Two doors meet at the middle of a robot's side. At the top, one small part must stop both and give their magnets something to pull on.

Datum: robot's centre, the seam between the doors at y 0, floor at z 0. Your part hangs from a 5 mm plate with its underside at z 1023 and 5.5 mm holes at (217, ±11). On its way down it passes a notch in a plastic lip at z 1010 to 1013; the notch is 37 mm wide and open from x 234.4 inward. Each door's magnet is 10 mm across, in a thin cup, at y ±9, z 975. The cups land on a rubber pad, 32 × 12 × 1.5 mm, whose outer face must be at x 235.5.

People push on shut doors; allow 60 N on the part in all. Hands reach past it for dishes. There are two in each robot, 4,000 a year.

The magnets settle the material: it has to be steel. A plain angle does the rest, laser cut from 4 mm S235 and bent once.

The foot lies under the plate and has two M5 threads, so the screws come from above and no nut hangs over the food. The leg is 36 mm wide, 0.5 mm clear of the notch on each side. It goes down to z 970, level with the magnets' lower edges. Its outer face is at x 234, which leaves 1.5 mm for the pad.

With 60 N at 48 mm below the plate, the moment is 2.9 Nm. At the two threaded holes the foot is 26 mm wide net, so the stress is 2,900 / (26 × 16 / 6) = 42 MPa, and the leg gives about 0.1 mm.

Corners are rounded to 3 mm for passing hands. Left square, the laser-cut edges would be sharp under a hand, so they are broken by 0.5 mm all round before coating. Powder coating keeps rust off; the threads are masked.

CAD program (CadQuery, mm):

```python
"""Head catch, drawn upside down: z = 0 is the underside of the plastic lip, 1010 above the floor, and z points down."""

import cadquery as cq

WALL = 3                    # the mouldings
RAIL_BOTTOM = 1010
DOOR_X = 250
CATCH_W, CATCH_H, CATCH_T = 36, 40, 4
CATCH_TOE = 196
EDGE_BREAK = 0.5            # on the laser-cut edges, which hands pass
CATCH_SCREW = (217, 11)
MAGNET_H = 10
CUP_FLOOR = 1.2
CATCH_PAD = (1.5, 32, 12)
CUP_H = CUP_FLOOR + MAGNET_H + 0.1
CATCH_X = DOOR_X - WALL - 0.2 - CUP_H - CATCH_PAD[0]
HEAD_Z = 1023

CATCH_HOLES = [(CATCH_SCREW[0], s * CATCH_SCREW[1]) for s in (1, -1)]
depth = HEAD_Z - RAIL_BOTTOM
bend = 2 * CATCH_T          # outside radius; the inside one is one thickness

angle = (
    cq.Workplane("XZ")
    .moveTo(CATCH_TOE, -depth)
    .lineTo(CATCH_X - bend, -depth)
    .tangentArcPoint((CATCH_X, -depth + bend), relative=False)
    .lineTo(CATCH_X, CATCH_H)
    .lineTo(CATCH_X - CATCH_T, CATCH_H)
    .lineTo(CATCH_X - CATCH_T, -depth + bend)
    .tangentArcPoint((CATCH_X - bend, -depth + CATCH_T), relative=False)
    .lineTo(CATCH_TOE, -depth + CATCH_T)
    .close()
    .extrude(CATCH_W / 2, both=True)
)
holes = (
    cq.Workplane("XY", origin=(0, 0, -depth - CATCH_T))
    .pushPoints(CATCH_HOLES)
    .circle(5 / 2)
    .extrude(2 * CATCH_T)
)
angle = angle.cut(holes)
angle = angle.edges("(|X and >Z) or (|Z and <X)").fillet(3)
# From the two edges at the leg's end, the break runs on round the whole outline
angle = angle.faces(">Z").edges("|Y").chamfer(EDGE_BREAK)

result = angle
```
